A toy bulldog needs a muzzle with jowls, lip, chin and two fangs, in its own colour, that a child can't pull off with 70 N forward. Measured from the head's centre plane, rearward from the front hips (y) and up from the floor (z), in mm, two tubes on the right head shell cross the head at y -50.6, z 96.2 and y -45, z 68.6, each tapering from 8.1 across at 14 to the right to 7.3 at 14 to the left; they are slid in after the muzzle is in place. The eye lenses rest along its upper edge, from z 94.3 at the centre to 104 at 31 out, the head shells meet its rear edge, and a lamp board with its front face at y -66 is held to it by two 2.2 mm screws at z 90, 7.5 to each side; 100,000 are needed a year.

Lips and fangs face forward, so the piece is moulded in ABS and drawn forward, with a wall of 1.8 mm.

No screw should show on the face. Four lugs, 1.4 mm thick, reach back and end in eyes round the two tubes, so closing the head locks the muzzle. The eyes lie across the draw, and four slides form them. With 1.3 mm of plastic on each side of an eye, 70 N shared by four lugs gives 17.5/(2 x 1.3 x 1.4) = 4.8 MPa. The eyes differ in bore from right to left because the tubes taper.

Fangs and lip ends would be thick lumps that sink as they cool, so they are cored from behind. Left solid between those cores, the lip would be 4.4 mm high at the centre and 6.4 at 13 out against a wall of 1.8, and would sink as well. So a round-bottomed groove runs along its back, 1.4 mm wide at the centre and 3.4 at 13 out, which leaves 1.5 mm all round; at 17 out it ends in the cores of the lip's ends. Two bosses inside take the lamp board's screws.

The part in FreeCAD (millimetres):

```python
"""Muzzle."""

import math
import FreeCAD as App
import Part
from FreeCAD import Vector

WALL = 1.8
RIB = 1.3
DRAFT, BOSS_DRAFT = 0.6, 0.9  # degrees, on ribs and in bores, and round bosses
SKIN_DRAFT = 2  # degrees, on the sculpted outside
SEAM = 0.1  # each piece stands back from a seam by this
S = "smooth"  # an outline runs through such a point without a corner


class Mass:
    def __init__(self, blend, centre, radii, full, turn=(0, 0, 0)):
        self.blend, self.centre, self.radii, self.full, self.turn = blend, centre, radii, full, turn


class Roll:
    def __init__(self, blend, path):
        self.blend, self.path = blend, path


class Flat:
    def __init__(self, blend, point, outward):
        self.blend, self.point, self.outward = blend, point, outward


class Crease:
    def __init__(self, along, line, depth, left, right):
        self.along, self.line, self.depth, self.left, self.right = along, line, depth, left, right


SKULL = (
    Mass(1, (0, -39, 105.5), (38.5, 40, 36.5), 2.3),  # cranium
    Mass(8, (0, -33, 83), (46, 27.5, 30), 2.7),  # cheeks
    Mass(9, (0, -53.5, 77.5), (39, 22, 24.5), 2.5),  # snout
    Mass(7, (16.5, -65, 84.5), (15.5, 16, 18.5), 2.2),  # jowl
    Flat(10, (0, -10, 131), (0, 0.75, 0.66)),  # nape
)
SNOUT = (
    Mass(6, (10.2, -74, 91.5), (11.8, 11.6, 11.6), 2.2, (0, -20, 15)),  # flew
    Mass(0.6, (0, -64, 72), (22.5, 18.5, 17), 2.9),  # chin
    Roll(1.5, ((16.5, -73.5, 70, 5.6), (16, -68.5, 62.3, 6.3), (15.5, -62, 59.5, 6.5), (14, -53, 60.5, 6))),  # dewlap
)
LIP = (Roll(1, ((0, -83.5, 81, 2.2), (7, -83.5, 80.8, 2.3), (13, -82.5, 79.5, 3.2), (17, -80.3, 77.3, 4.6), (20.3, -78, 77, 4.8))),)
FANG = (Roll(1, ((19.3, -78.4, 79, 4.2), (19.8, -79, 84, 4.4), (20.6, -79.8, 88, 3.2), (21.1, -80.3, 91, 1.6))),)
LIP_CORES = [((18.6, 77.2), 4.8, -81.6), ((19.8, 83.6), 4.2, -81)]  # x, z; diameter; y of the bottom
LIP_GROOVE = 1.5, 17  # plastic left round the groove in the lip's back; x at which it ends, inside the lip's cores
MUZZLE_CREASES = (
    Crease("x", ((-82, 94), (-74, 93.7), (-68, 92.4), (-63.5, 90), (-60.5, 82), (-58, 73), (-57, 66), (-58.5, 60), (-61, 56)), 1.2, 2.2, 9),  # jowl fold
    Crease("y", ((0, 100), (0, 89), (0, 77)), 0.8, 2, 2),  # philtrum
    Crease("y", ((-13, 52), (-12, 61), (-9, 65.5), (0, 66.8), (9, 65.5), (12, 61), (13, 52)), 0.8, 1.8, 7),  # chin
    Crease("y", ((24, 108), (24.5, 102), (25.5, 96)), 0.8, 3.5, 3.5),  # under the eye
)
FACE_SEAM = [(-46.5, 40), (-48, 57, S), (-50, 71.5, S), (-52, 81, S), (-56.5, 92, S), (-62, 102.5), (-65, 104), (-62.5, 111, S), (-61, 116.5), (-56.5, 126),
             (-54.5, 132.6, S), (-48, 136.8, S), (-34, 137.3), (-28, 150), (20, 150), (20, 40)]  # y, z: the head shells lie inside it
EYE_LOWER = [(0, 94.3), (4, 96.6, S), (8, 99.8, S), (13, 102.4, S), (19.5, 104, S), (25.5, 102.3, S), (31, 104), (50, 104)]  # x, z
DIMPLE = [(28.3, 76.5), (25.3, 72.3), (28.3, 73.2)]  # x, z
BIG, LITTLE = {"head_d": 4.9}, {"pilot": 1.75, "boss": 4.6}  # thread-forming screws
PLAY = 0.2  # running clearance between mouldings
LAP = 1.2
HEAD_SCREWS, HEAD_JOINT = [(-50.6, 96.2), (-45, 68.6), (-23, 111)], (18, 18, 12)  # y, z; and x where tube and boss meet
LUG_X, LUG_T = 14, 1.4  # the muzzle hangs on the two tubes by lugs: their distance from the centre plane, and their thickness
LAMP_FACE = -66
LAMP_SCREWS = [(0, 100.7), (7.5, 90), (-7.5, 90)]  # the first holds the lenses, the others the muzzle
X, Y, Z = Vector(1, 0, 0), Vector(0, 1, 0), Vector(0, 0, 1)
# outlines in (y, z) rise along +X, outlines in (x, z) along -Y
SIDE = App.Placement(Vector(), App.Rotation(Y, Z, X, "ZXY"))
FRONT = App.Placement(Vector(), App.Rotation(X, 90))


def tan(degrees):
    return math.tan(math.radians(degrees))


def faired(points, steps=4):
    """More points, on a fair curve through the given ones."""
    ends = [[2 * a - b for a, b in zip(*pair)] for pair in (points[:2], points[:-3:-1])]
    p = [ends[0], *points, ends[1]]
    return [*([b + t / 2 * (c - a + t * (2 * a - 5 * b + 4 * c - d + t * (3 * (b - c) + d - a))) for a, b, c, d in zip(*p[i:i + 4])]
              for i in range(len(points) - 1) for t in (k / steps for k in range(steps))), points[-1]]


def distance_to(lump):
    """How far a point lies outside a mass, a roll or a flat."""
    if isinstance(lump, Flat):
        outward = Vector(lump.outward).normalize()
        (a, b, c), level = outward, outward.dot(Vector(lump.point))
        return lambda x, y, z: a * x + b * y + c * z - level
    if isinstance(lump, Mass):
        (cx, cy, cz), n = lump.centre, lump.full
        frame = App.Rotation(X, lump.turn[0]) * App.Rotation(Y, lump.turn[1]) * App.Rotation(Z, lump.turn[2])
        axes = [(*(frame.multVec(way) / r), r) for way, r in zip((X, Y, Z), lump.radii)]

        def mass(x, y, z):
            total = slope = 1e-12
            for a, b, c, r in axes:
                u = abs(a * (x - cx) + b * (y - cy) + c * (z - cz))
                m = u ** (n - 1)
                total, slope = total + m * u, slope + (m / r) ** 2
            return (total - total ** (1 - 1 / n)) / slope ** 0.5 - 1e-3
        return mass
    path = faired(lump.path)
    spans = [(*a, *(v - u for u, v in zip(a, b)), math.dist(a[:3], b[:3]) ** 2) for a, b in zip(path, path[1:])]
    middle, reach = path[len(path) // 2][:3], max(math.dist(p[:3], path[len(path) // 2][:3]) + p[3] for p in path)

    def roll(x, y, z):
        best = math.dist((x, y, z), middle) - reach
        if best < lump.blend + 4:
            best = math.inf
            for ax, ay, az, r, dx, dy, dz, dr, square in spans:
                px, py, pz = x - ax, y - ay, z - az
                across = (px * dx + py * dy + pz * dz) / square
                across += dr / square * math.hypot(px - across * dx, py - across * dy, pz - across * dz)
                t = 0 if across < 0 else 1 if across > 1 else across
                best = min(best, math.hypot(px - t * dx, py - t * dy, pz - t * dz) - r - t * dr)
        return best
    return roll


def depth_of(crease):
    """How deep a crease cuts at a point; it runs out at both ends."""
    i, j = {"x": (1, 2), "y": (0, 2)}[crease.along]
    line, wide, spans, length = faired(crease.line, 3), max(crease.left, crease.right), [], 0
    for a, b in zip(line, line[1:]):
        spans.append((*a, (b[0] - a[0]) / math.dist(a, b), (b[1] - a[1]) / math.dist(a, b), math.dist(a, b), length))
        length += math.dist(a, b)
    (u0, u1), (v0, v1) = ((min(c) - wide, max(c) + wide) for c in zip(*line))
    ease = lambda t: 0 if t < 0 else 1 if t > 1 else t * t * (3 - 2 * t)

    def depth(*p):
        if not (u0 < p[i] < u1 and v0 < p[j] < v1):
            return 0
        near, side, run = wide, 0, 0
        for au, av, du, dv, span, before in spans:
            along, across = (p[i] - au) * du + (p[j] - av) * dv, (p[j] - av) * du - (p[i] - au) * dv
            t = 0 if along < 0 else span if along > span else along
            gap = math.hypot(along - t, across)
            if gap < near:
                near, side, run = gap, across, before + t
        return crease.depth * ease(1 - near / (crease.left if side > 0 else crease.right)) * ease(min(run, length - run) / 7)
    return depth


def clay(*features):
    """A form, as the distance from its surface: masses and rolls blend into it, flats pare it and creases score it, in the order given."""
    steps = [(depth_of(f), 0, 0) if isinstance(f, Crease) else (distance_to(f), f.blend, -1 if isinstance(f, Flat) else 1) for f in features]

    def form(x, y, z):
        x, d = abs(x), 1e3
        for measure, blend, way in steps:
            if way:
                a, b = way * d, way * measure(x, y, z)
                gap = blend - abs(a - b)
                d = way * ((a if a < b else b) - (gap * gap / (4 * blend) if gap > 0 else 0))
            else:
                d += measure(x, y, z)
        return d
    return form


def reach(form, start, way, grow=0.0, guess=1.0):
    """How far it is from start, along way, to the surface of the form."""
    (x, y, z), (a, b, c), inside, outside, r, step = start, way, None, None, guess, 0
    for _ in range(60):
        d = form(x + a * r, y + b * r, z + c * r) - grow
        if abs(d) < 0.0003:
            break
        inside, outside = ((r, d), outside) if d < 0 else (inside, (r, d))
        if inside and outside:
            r = inside[0] + (outside[0] - inside[0]) * min(max(inside[1] / (inside[1] - outside[1]), 0.03), 0.97)
        else:
            step = min(max(1.2 * abs(d), 2 * step), 3)
            r = max(r - math.copysign(step, d), r / 2)
    return r


def skin(form, spine, across, pull, grid, grow=0.0, skirt=3.0):
    """Lofts the half of a form that faces the pull, through sections along its spine. Each section is drafted, and runs on past the spine as a skirt.
    grid: sections, points in each, and how much the sections crowd to the middle. grow moves the surface outward: -WALL gives the room inside."""
    spine, across, pull = [Vector(p) for p in spine], Vector(across).normalize(), Vector(pull).normalize()
    along = across.cross(pull).normalize()
    along = along * math.copysign(1, along.dot(spine[-1] - spine[0]))
    for end, last in ((0, 1), (-1, -2)):
        way = (spine[end] - spine[last]).normalize()
        spine[end] = spine[end] + way * reach(form, spine[end], way, grow)
    fair, levels = [Vector(*p) for p in faired([tuple(p) for p in spine], 12)], [p.dot(along) for p in spine]
    count, points, crowd, wires, radii = *grid, [], [0] * grid[1]
    knots, mults = [float(k) for k in range(points + 2)], [4, *[1] * points, 4]
    first = math.acos(1 - 0.24 / (levels[-1] - levels[0]))
    for i in range(count):
        turn = math.pi * i / (count - 1)
        s = -math.cos(first + (1 - 2 * first / math.pi) * (turn + crowd * math.sin(2 * turn)))
        level = levels[0] + (levels[-1] - levels[0]) * (s + 1) / 2
        a, b = next(((a, b) for a, b in zip(fair, fair[1:]) if b.dot(along) >= level), fair[-2:])
        centre = a + (b - a) * ((level - a.dot(along)) / (b - a).dot(along))
        start, ways, section = tuple(centre), list(zip(across, pull)), []
        right, high, left = (reach(form, start, way, grow) for way in (across, pull, -across))
        for j in range(points):
            t = math.pi * j / (points - 1)
            v, w = math.cos(t) * (right if 2 * j < points else left), math.sin(t) * high
            v, w = v / math.hypot(v, w), w / math.hypot(v, w)
            radii[j] = reach(form, start, [v * p + w * q for p, q in ways], grow, radii[j] if i > 3 else radii[j - 1] if j else right)
            section.append([v * radii[j], w * radii[j]])
        section = [[0, -skirt], [0, -skirt / 3], *section, [0, -skirt / 3], [0, -skirt]]
        for side, run in ((1, section[len(section) // 2::-1]), (-1, section[len(section) // 2:])):
            for upper, lower in zip(run, run[1:]):
                lower[0] = side * max(side * lower[0], side * upper[0] + tan(SKIN_DRAFT) * abs(upper[1] - lower[1]))
        poles = [centre + across * v + (pull - along * (s * tan(BOSS_DRAFT))) * w for v, w in section]
        curve = Part.BSplineCurve()
        curve.buildFromPolesMultsKnots(poles, mults, knots, False, 3)
        wires.append(Part.Wire([curve.toShape(), Part.makeLine(poles[-1], poles[0])]))
    return Part.makeLoft(wires, True, False, False, 8)


def spline(points):
    curve = Part.BSplineCurve()
    curve.interpolate(points)
    return curve.toShape()


def outline(points, grow=0.0):
    """A closed wire through the points, moved outward by grow."""
    flat = [Vector(*p[:2]) for p in points]
    turn = math.copysign(1, sum(a.cross(b).z for a, b in zip(flat, flat[1:] + flat[:1])))
    normals = [(b - a).normalize().cross(Z) * turn for a, b in zip(flat, flat[1:] + flat[:1])]
    flat = [p + (m + n) * (grow / (1 + m.dot(n))) for p, m, n in zip(flat, normals[-1:] + normals, normals)]
    corners = [i for i, p in enumerate(points) if len(p) == 2]
    runs = [(flat + flat)[a:b + 1] for a, b in zip(corners, [*corners[1:], corners[0] + len(flat)])]
    return Part.Wire([spline(run) if len(run) > 2 else Part.makeLine(*run) for run in runs])


def prism(plane, points, start, end, draft=0.0, grow=0.0):
    """The outline drawn from start to end along the plane's normal; it narrows toward end by the draft."""
    low = outline(points, grow)
    low.Placement = plane * App.Placement(Vector(0, 0, start), App.Rotation())
    if not draft:
        return Part.Face(low).extrude(plane.Rotation.multVec(Z) * (end - start))
    high = outline(points, grow - tan(draft) * abs(end - start))
    high.Placement = plane * App.Placement(Vector(0, 0, end), App.Rotation())
    return Part.makeLoft([low, high], True, True)


def turned(plane, at, profile):
    """A body of revolution about the plane's normal through at; profile: (diameter, height) from one end to the other."""
    corners = [Vector(0, 0, profile[0][1]), *(Vector(d / 2, 0, h) for d, h in profile), Vector(0, 0, profile[-1][1])]
    body = Part.Face(Part.makePolygon([*corners, corners[0]])).revolve(Vector(), Z, 360)
    body.Placement = plane * App.Placement(Vector(*at), App.Rotation())
    return body


def post(plane, at, d, tip, root, draft=BOSS_DRAFT):
    """A boss or a core pin: d across at its tip, and wider toward its root by the draft."""
    return turned(plane, at, [(d, tip), (d + 2 * tan(draft) * abs(root - tip), root)])


def box(u0, u1, v0, v1):
    return [(u0, v0), (u1, v0), (u1, v1), (u0, v1)]


def both(half):
    """An outline from its left half."""
    return [*half, *((-p[0], *p[1:]) for p in reversed(half) if p[0])]


def flipped(shape):
    return shape.mirror(Vector(), X)


def pilot(plane, at, screw, mouth, end):
    """The cored hole in which a screw forms its thread."""
    return post(plane, at, screw["pilot"], mouth, end, -DRAFT)


FINE = (116, 121, 0.05)
PLAIN = (56, 61, 0.1)
SMALL = (20, 21, 0)


def shown(creases, grow):
    """Creases score the outside; the room inside follows only the deep ones, and gently."""
    return creases if grow > -1 else [Crease(c.along, c.line, c.depth - 0.6, c.left + 4, c.right + 4) for c in creases if c.depth > 1]


def grid_for(grow):
    return PLAIN if grow else FINE


def muzzle_form(grow=0.0):
    return clay(*SKULL, *SNOUT, *shown(MUZZLE_CREASES, grow), Flat(4, (0, 0, 112), Z))


def muzzle_skin(grow=0.0):
    return skin(muzzle_form(grow), [(x, -47, 82) for x in (-30, 30)], Z, -Y, grid_for(grow), grow, 6 - grow)


def lip_skin(grow=0.0):
    path = [p[:3] for p in LIP[0].path]
    path.append((path[-1][0] + 2, *path[-1][1:]))
    return skin(clay(*LIP), [*((-x, y, z) for x, y, z in path[:0:-1]), *path], Z, -Y, (50, 21, 0.2), grow, 12)


def fang_skin():
    return skin(clay(*FANG), [p[:3] for p in FANG[0].path], X, -Y, SMALL, 0, 11)


def dimple():
    """A three-sided dent in the jowl."""
    corners = [Vector(x, -50 - reach(muzzle_form(), (x, -50, z), (0, -1, 0)), z) for x, z in DIMPLE]
    middle, out = sum(corners, Vector()) / 3, (corners[1] - corners[0]).cross(corners[2] - corners[0]).normalize()
    tip = middle - out * math.copysign(0.8, out.x)
    return Part.makeLoft([Part.makePolygon([tip + (c - tip) * k for c in [*corners, corners[0]]]) for k in (0.3, 1.8)], True, True)


def behind_face():
    """Where both head shells lie."""
    return prism(SIDE, FACE_SEAM, -70, 70, grow=0.2 + SEAM)


def below_eyes(grow=0.0):
    """All that lies on one side of the lenses' edge."""
    return prism(FRONT, both([*EYE_LOWER[:-1], (70, EYE_LOWER[-1][1]), (70, 30)]), 15, 120, grow=grow)


def lug(at, hole_d, x):
    """A lug that reaches back from the face, against the pull, to an eye at y, z."""
    frame = App.Placement(Vector(x, *at), FRONT.Rotation)
    return prism(frame, box(-LUG_T / 2, LUG_T / 2, -hole_d / 2 - RIB, hole_d / 2 + RIB), -hole_d / 2 - RIB, 45, -DRAFT)


def muzzle_eyes():
    """Each eye of the muzzle's lugs: y and z, x, and its diameter on the right shell's tube."""
    return [(at, x, BIG["head_d"] + PLAY + 2 + 2 * tan(BOSS_DRAFT) * (joint + LAP - x + 1) + SEAM) for at, joint in zip(HEAD_SCREWS[:2], HEAD_JOINT) for x in (LUG_X, -LUG_X)]


def lamp_boss(at, depth):
    """A boss for the lamp board, and its pilot hole."""
    return post(FRONT, at, LITTLE["boss"], -LAMP_FACE, 100), pilot(FRONT, at, LITTLE, -LAMP_FACE, depth - LAMP_FACE)


def lip_cores():
    """Hollows behind the fangs and the ends of the lip."""
    return [turned(FRONT, (way * x, z), [(d + 0.6, 66), (d, -y - 1.3), (d - 2.4, -y)]) for (x, z), d, y in LIP_CORES for way in (1, -1)]


def lip_groove():
    """A round-bottomed groove along the lip's back, from the core at one end to the core at the other."""
    wall, end = LIP_GROOVE
    return lip_skin(-wall).common(prism(FRONT, box(-end, end, 60, 100), 66, 100, DRAFT))


bosses, pilots = zip(*(lamp_boss(at, 16) for at in LAMP_SCREWS[1:]))
lugs = [lug(at, d, x) for at, x, d in muzzle_eyes()]
eyes = [post(SIDE, at, d, x - 3, x + 3, 0) for at, x, d in muzzle_eyes()]
fang, dent, behind = fang_skin(), dimple(), behind_face()

muzzle = muzzle_skin().fuse(lip_skin()).removeSplitter()
muzzle = muzzle.fuse([fang, flipped(fang)]).removeSplitter()
muzzle = muzzle.common(below_eyes(-SEAM))
muzzle = muzzle.cut([behind, dent, flipped(dent)])
room = muzzle_skin(-WALL).fuse([*lip_cores(), lip_groove()]).removeSplitter()
muzzle = muzzle.cut(room.cut([*bosses, *lugs]))
muzzle = muzzle.fuse([each.common(behind) for each in lugs]).removeSplitter()
muzzle = muzzle.cut([*pilots, *eyes]).removeSplitter()

result = muzzle
Part.show(result)
```
